Inside a lifting bar, an aluminium cover is raised by a link and kept upright by a post; this block joins both to the cover's inner skin. Put the datum on that skin, above the link's cross pin, with x across. The link is 25.4 mm wide, and its 15 mm radius eye turns on the pin's 39 mm long round middle. The pin's axis is 18.2 mm below the skin. Its ends reach ±56 mm, have flats 11 mm apart, and are held by M6 screws from below at ±47 mm. The post has a 24.8 mm shoulder and an M16 x 1.5 stud, 17 mm long, and stands 62 mm behind the pin. Below the block, a guide 48 mm long round the post stops the bar; the guide's top then lies 18.5 mm under the skin. Channel walls leave 127 mm across. The pin pushes up with 2.5 kN; 2000 blocks are needed a year.

The block must weld to an aluminium cover and hold threads, so it is 6061-T6. Its outline is flat and is laser-cut from 19.05 mm plate. After welding the underside is faced to 18.5 mm, which sets the lower stop's height and makes the post's seat true.

A fork, 40.4 mm wide and open at the front, lets the link's eye turn up close to the skin and leaves the pin's shoulders 0.7 mm a side. Beside it a groove 15.5 mm wide takes the pin's ends. Their flats bear on its floor, 12.7 mm below the skin, at about 3 MPa under 2.5 kN. A 3 mm lead-in guides the pin into place when the cover is lowered.

The block is 116 mm wide, to pass between the channel walls. It runs back to 86 mm behind the pin, so it covers the guide's whole length at the stop.

The part in build123d (millimetres):

```python
"""Cover pad."""

from build123d import *

def grid(xs, ys):
    return [(x, y) for y in ys for x in xs]


T13 = 12.7
PIN_D = 16
EYE_R = 15
CROSS_L = 112
CROSS_ROUND = 39
CROSS_SCREW = 47
CROSS_GROOVE = 15.5
GROOVE_LEAD = 3
GUIDE_OFF = 62
GUIDE_L = 48
COVER_PAD_T = 18.5
GUIDE_STUD = 16
HUNG = (Align.CENTER, Align.CENTER, Align.MAX)


def outline(*corners):
    """A closed outline through corners (x, y) or (x, y, radius)."""
    if sum(a[0] * b[1] - a[1] * b[0] for a, b in zip(corners, corners[1:] + corners[:1])) < 0:
        corners = corners[::-1]
    with BuildSketch() as shape:
        Polygon(*[c[:2] for c in corners], align=None)
        for c in corners:
            if len(c) == 3:
                fillet(shape.vertices().sort_by_distance(c[:2])[0], c[2])
    return shape.sketch


def drill(plane, diameter, points, depth=None):
    """Holes in the part that is open: blind into the plane, or through all."""
    with Locations(plane), Locations(*points):
        Cylinder(diameter / 2, depth or 3000, align=HUNG if depth else (Align.CENTER,) * 3, mode=Mode.SUBTRACT)


def cover_pad_plate(thickness):
    """Hangs under z = 0, with the cross pin along x; its fork takes the link and the pin's shoulders."""
    half, fork = CROSS_L / 2 + 2, CROSS_ROUND / 2 + 0.7
    right = [(half, -GUIDE_L / 2 - GUIDE_OFF, 4), (half, PIN_D, 4), (fork, PIN_D, 2), (fork, -EYE_R - 5, 6)]
    with BuildPart() as plate:
        extrude(outline(*right, *[(-x, *rest) for x, *rest in right[::-1]]), amount=-thickness)
    return plate.part


half = CROSS_GROOVE / 2
right = [(half, -T13), (half, GROOVE_LEAD - COVER_PAD_T), (half + GROOVE_LEAD, -COVER_PAD_T)]
with BuildPart() as pad:
    add(cover_pad_plate(COVER_PAD_T))
    extrude(Plane.YZ * outline(*right, *[(-y, z) for y, z in right[::-1]]), amount=CROSS_L, both=True, mode=Mode.SUBTRACT)
    drill(Plane.XY, 6, grid((-CROSS_SCREW, CROSS_SCREW), [0]))
    drill(Plane.XY, GUIDE_STUD, [(0, -GUIDE_OFF)])

result = pad.part
```
